The base of a generator set has a rail along each long side, and this part forms the top of one, 2,690 mm long between two end plates. The rail's upright web meets it from below, with its outer face 30 mm inboard of the cap's centreline. One foot of a cooling pack, 350 mm long, puts up to 1.6 kN on it in transport, through two M12 bolts, 2,420 and 2,620 mm from the base's rear end and 25 mm outboard of the centreline. To keep one hole pattern for both rails, it also needs the opposite rail's holes: M8 clearance at 69, 95, 639 and 665 mm, each 30 mm outboard and 10 mm inboard; and 10.5 mm weld-nut pilots at 964 and 1,560 mm, each 23 mm outboard and 50 mm inboard. We need 300 a year for this side.

The cap must spread a foot's load over a web that is not under its middle. I fold it from 5 mm S235 as a shallow channel, 140 mm wide with 25 mm lips turned down. The lips stiffen both long edges and leave the top flat for the feet.

The bolts stand 55 mm outboard of the web. The moment is 1.6 kN x 55 mm = 88 N m. Over the foot's 350 mm length, a 5 mm plate sees about 60 MPa, so the sheet needs no local doubler.

The clearance holes are laser-cut in the flat, and the weld-nut pilots are drilled. The section is symmetrical, so folding the lips to the other face of the same blank gives the opposite hand. The opposite rail's holes stay empty here. That is the price of keeping one blank.

The model, in OpenSCAD:

```openscad
// Far rail cap.

$fn = 96;

BEND_R = 6.5;  // inside radius
CLEAR_8 = 9;
CLEAR_12 = 13.5;
WELD_NUT = 10.5;  // pilot
SKID_L = 2700;
SKID_W = 1250;
CAP_T = 5;
CAP_W = 140;
CAP_LIP = 25;
CAP_Y = (SKID_W - CAP_W) / 2;
END_T = 5;
SIDE_X = 2350;
SIDE_W = 340;
SIDE_FOOT_X = [-100, 100];
SIDE_FOOT_Y = 580;
CABINET_X = 367;
CABINET_W = 510;
POST_FOOT_BOLTS = [for (x = [17, 43], y = [-585, -545]) [x, y]];
TRAY_FOOT_X = [964, 1560];
TRAY_FOOT_Y = [-578, -505];
eps = 0.01;

post_foot_spots = [
    for (s = [-1, 1], p = POST_FOOT_BOLTS)
        [CABINET_X + s * (CABINET_W / 2 + p[0]), p[1]]
];

// Block with its top edge on y = 0 and both top corners rounded.
module rounded_top(w, h, r) {
    hull() {
        translate([-w / 2, -h])
            square([w, h - r]);
        for (s = [-1, 1])
            translate([s * (w / 2 - r), -r])
                circle(r);
    }
}

// Section of the bent sheet, drawn in (y, z).
module folded() {
    difference() {
        rounded_top(CAP_W, CAP_LIP, BEND_R + CAP_T);
        translate([0, -CAP_T])
            rounded_top(CAP_W - 2 * CAP_T, CAP_LIP - CAP_T + eps, BEND_R);
    }
}

// Holes through the top, at places given in the frame of the skid.
module holes(d, places) {
    for (p = places)
        translate([p[0] - SKID_L / 2, p[1] + CAP_Y, -CAP_T - eps])
            cylinder(d = d, h = CAP_T + 2 * eps);
}

// Cap of the opposite rail, from the middle of its top face; this part is its mirror image.
module rail_cap() {
    difference() {
        rotate([90, 0, 90])
            linear_extrude(SKID_L - 2 * END_T, center = true)
                folded();
        holes(CLEAR_8, post_foot_spots);
        holes(CLEAR_12, [for (x = SIDE_FOOT_X) [SIDE_X + SIDE_W / 2 + x, -SIDE_FOOT_Y]]);
        holes(WELD_NUT, [for (x = TRAY_FOOT_X, y = TRAY_FOOT_Y) [x, y]]);
    }
}

module far_rail_cap() {
    mirror([0, 1, 0])
        rail_cap();
}

far_rail_cap();
```
